We need the rod on which a grinder's wheel guard swings. It starts in a fixed post and ends as the guard's pivot, parallel to the wheel's shaft.

Datum is the middle of the post's cross hole, 12.1 mm across and 20 mm long. The pivot axis lies 104 mm along that hole's axis and square to it. Along the pivot, measured from the hole's axis:

- 24 to 34 mm: a stop collar, bore 12.03 mm, held by a 5 mm cross pin, 35.5 degrees counter-clockwise from the plane of the two axes, seen from the pivot's end
- 34 to 91 mm: the guard, bore 12.1 mm, with an M6 knob at 62 mm that clamps it and must keep it from sliding off

An M6 screw in the post presses on the rod from the pivot's side. The rod must not turn there, but should shift a few millimetres lengthwise.

The guard weighs 0.3 kg, up to 200 mm from the post, and people lean on it. Dusty shop; 500 a year.

One bent bar does the whole job, with no joint to work loose between post and pivot. It is 12 mm round steel with a single right-angle bend. The bend's radius is 24 mm, so the leg is straight from exactly where the stop collar begins.

The guard's weight hardly loads it: 3 N x 200 mm on a section modulus of 170 mm³ is under 4 N/mm². A person leaning on the guard decides the strength, since a rod that stays bent carries the hood toward the wheel. S355 begins to yield at the post's face at 355 x 170 = 60 N m, half as much again as S235. The leg yields sooner, at the stop collar's pin hole. Bent in line with the pin, it has only 66 mm³ left there and begins to yield at 355 x 66 = 23 N m. A push of about 240 N along the pivot does that, on the guard 96 mm from the pivot's axis; the post's face then sees at most 46 N m. At the hood's far edge, 176 mm from that axis, about 130 N is enough. A person leaning there can well push with 300 N, so the rod as drawn is too weak. It must be made of 42CrMo4, bent hot, then hardened and tempered under protective gas to a yield point of 900 N/mm². The pin hole then bears 900 x 66 = 59 N m, against 300 N x 176 mm = 53 N m, and the post's face 153 N m, against 300 N x 270 mm = 81 N m.

A flat 1 mm deep under the post's screw stops the rod from turning. It is 14 mm long, which allows about 4 mm of shift each way.

The knob's point runs in a groove 6.5 mm wide and 1 mm deep. With the knob slackened by half a turn, the guard can swing but cannot slide off. M6 has a pitch of 1 mm, so a whole turn lifts the point out of the groove and frees the guard: slacken the knob only while the wheel stands still, and no further than half a turn unless the guard is to come off. The leg ends 3 mm beyond the guard.

The model, in FreeCAD:

```python
"""Guard rod. Bent rod: one leg slides in the post, the guard pivots on the other. Origin: in the post."""

import math
import FreeCAD as App
import Part
from FreeCAD import Vector

RIGHT = Vector(1, 0, 0)
UP = Vector(0, 0, 1)
STOP_PIN_D = 5
EDGE = 0.8
WHEEL_BACK = 123
GUARD_LEAN = 16.5
GUARD_FRONT = 180
GUARD_KNOB_AT = 29
GUARD_W = GUARD_FRONT - WHEEL_BACK  # the hood reaches to the wheel's back
GUARD_ROD_D, GUARD_ROD_Y, GUARD_ROD_REACH, GUARD_ROD_SLOPE, GUARD_ROD_TAIL, GUARD_ROD_BEND = 12, -89, 104, 38, 17, 24
ROD_FLAT, ROD_FLAT_L, ROD_GROOVE_D, ROD_GROOVE_W = 5, 14, 10, 6.5
GUARD_STOP_T = 10
GUARD_STOP_WAY = 90

GUARD_ROD_LEG = GUARD_FRONT + GUARD_ROD_Y + 3
ROD_FACE = GUARD_FRONT + GUARD_ROD_Y  # the guard's face, along the leg
ROD_GROOVE, GUARD_STOP_Z = ROD_FACE - GUARD_KNOB_AT - ROD_GROOVE_W / 2, -GUARD_W - GUARD_STOP_T

# Two straight legs, joined by a quarter bend
r = GUARD_ROD_D / 2
bend_x = GUARD_ROD_REACH - GUARD_ROD_BEND
tail = Part.makeCylinder(r, GUARD_ROD_TAIL + bend_x, Vector(-GUARD_ROD_TAIL, 0, 0), RIGHT)
section = Part.Face(Part.Wire(Part.makeCircle(r, Vector(bend_x, 0, 0), RIGHT)))
bend = section.revolve(Vector(bend_x, 0, GUARD_ROD_BEND), Vector(0, -1, 0), 90)
leg = Part.makeCylinder(r, GUARD_ROD_LEG - GUARD_ROD_BEND, Vector(GUARD_ROD_REACH, 0, GUARD_ROD_BEND), UP)
rod = tail.multiFuse([bend, leg]).removeSplitter()

ends = [e for e in rod.Edges
        if e.CenterOfMass.x < -GUARD_ROD_TAIL + 0.01 or e.CenterOfMass.z > GUARD_ROD_LEG - 0.01]
rod = rod.makeChamfer(EDGE, ends)

# Flat for the post's screw, groove in which the knob's point keeps the guard on, and the hole that pins its stop
flat = Part.makeBox(ROD_FLAT_L, GUARD_ROD_D, r - ROD_FLAT, Vector(-ROD_FLAT_L / 2, -r, ROD_FLAT))
rod = rod.cut(flat)

groove_at = Vector(GUARD_ROD_REACH, 0, ROD_GROOVE)
groove = Part.makeCylinder(GUARD_ROD_D, ROD_GROOVE_W, groove_at).cut(
    Part.makeCylinder(ROD_GROOVE_D / 2, ROD_GROOVE_W, groove_at))
rod = rod.cut(groove)

pin_angle = math.radians(GUARD_STOP_WAY - GUARD_ROD_SLOPE - GUARD_LEAN)
pin_way = Vector(-math.cos(pin_angle), -math.sin(pin_angle), 0)
pin_at = Vector(round(GUARD_ROD_REACH - r * pin_way.x, 4),
                round(-r * pin_way.y, 4),
                ROD_FACE + GUARD_STOP_Z + GUARD_STOP_T / 2)
rod = rod.cut(Part.makeCylinder(STOP_PIN_D / 2, GUARD_ROD_D, pin_at, pin_way))

result = rod
Part.show(result)
```
